- One of two pivots on which an 8 kg instrument tilts, 20° each way, inside a dry housing.
- Datum: the instrument's flat end face and its axis.
- Instrument: a 30 mm recess, 3 deep, and four M5 threads on a 56 mm circle.
- Bearing: 20 × 42 × 12, its inner ring starting 18 mm out, in a plate that ends 34 mm out.
- Beyond the plate, one pivot drives and the other measures. The first carries a gear wheel, 15 mm bore and 28 long, with a 5 mm key and an end screw; the second a 15 mm bore encoder ring. Both pivots are to be the same part.
- A 6 mm stop pin stands 28 mm off the axis, midway between two of the instrument's threads, and reaches into the plate.
- Torque: 6 N m, 7.3 at most.
- Four a year.

Everything here is round about one axis and must run true to it, so I turn it from C45 bar in as few settings as possible. Aluminium would do for the torque, but a pressed bearing and a key wear better on steel, and the housing is dry.

From the instrument outward: a 29.95 mm spigot centres the part, and a 70 × 8 mm flange takes four M5 screws and the reamed hole for the stop pin. A 25 mm neck ends in the bearing's shoulder at 18 mm. The seat is 8 µm over 20 mm, for a light press fit.

At 34.5 mm it steps down to 15 mm, so the wheel seats on a shoulder 0.5 mm clear of the plate. The stub is 27.5 mm long, half a millimetre short of the wheel, so the end screw really clamps it. At 7.3 N m the key carries 973 N, or about 35 MPa on the side of the keyway, which is 2.55 mm deep there and 11 mm long between its round ends. The encoder's pivot simply leaves its keyway empty.

The model, in CadQuery:

```python
"""Trunnion."""

import cadquery as cq

CLEAR = {3: 3.4, 4: 4.5, 5: 5.5, 6: 6.6, 8: 9, 10: 11}

B6004 = (20, 42, 12)
FIT = 0.004  # each ball bearing's inner ring is this tight on the radius, and its outer ring slides
GENERATOR_LEN = 300
GENERATOR_PCD = 56
GENERATOR_PILOT = 30
PEDESTAL_X = 168
PEDESTAL_T = 16
STOP_R = 28
STOP_D = 6
STUB_D, TRUNNION_FLANGE = 15, (70, 8)
JOURNAL_Z = PEDESTAL_X - GENERATOR_LEN / 2
STUB_Z = JOURNAL_Z + PEDESTAL_T + 0.5
WHEEL_LEN = 28
STUB_END = STUB_Z + WHEEL_LEN - 0.5
TRUNNION_OUT = [(GENERATOR_PILOT / 2 - 0.5, -2.5), (GENERATOR_PILOT / 2 - 0.025, -2), (GENERATOR_PILOT / 2 - 0.025, 0), (TRUNNION_FLANGE[0] / 2, 0), (TRUNNION_FLANGE[0] / 2, TRUNNION_FLANGE[1]),
                (12.5, TRUNNION_FLANGE[1]), (12.5, JOURNAL_Z), (B6004[0] / 2 + FIT, JOURNAL_Z), (B6004[0] / 2 + FIT, STUB_Z - 0.5), (B6004[0] / 2 - 0.5, STUB_Z),
                (STUB_D / 2 - 0.015, STUB_Z), (STUB_D / 2 - 0.015, STUB_END - 0.5), (STUB_D / 2 - 0.5, STUB_END)]
TAP, TAP_PITCH, TAP_DRILL, TAP_DEPTH = 5, 0.8, 4.2, 10
KEY_W, KEY_LEN, KEY_DEPTH, KEY_Z = 5, 16, 3, STUB_Z + 11


# DIN 6885 keyway
keyway = (
    cq.Workplane(cq.Plane(origin=(STUB_D / 2 - KEY_DEPTH, 0, KEY_Z), xDir=(0, 0, 1), normal=(1, 0, 0)))
    .slot2D(KEY_LEN, KEY_W)
    .extrude(KEY_W)
)

bolt_holes = (
    cq.Workplane("XY")
    .polarArray(GENERATOR_PCD / 2, 45, 360, 4)
    .circle(CLEAR[5] / 2)
    .extrude(TRUNNION_FLANGE[1])
)
stop_hole = cq.Workplane("XY").center(0, STOP_R).circle(STOP_D / 2).extrude(TRUNNION_FLANGE[1])

trunnion = (
    cq.Workplane("XZ")
    .polyline(TRUNNION_OUT + [(0, STUB_END), (0, TRUNNION_OUT[0][1])])
    .close()
    .revolve(360, (0, 0, 0), (0, 1, 0))
    .cut(keyway)
    .cut(bolt_holes)
    .cut(stop_hole)
    # threads stand at their major diameter
    .faces(">Z")
    .workplane(centerOption="ProjectedOrigin", origin=(0, 0, 0))
    .cboreHole(TAP_DRILL, TAP, TAP_DEPTH, TAP_DEPTH + 2 * TAP_PITCH)
)

result = trunnion
```
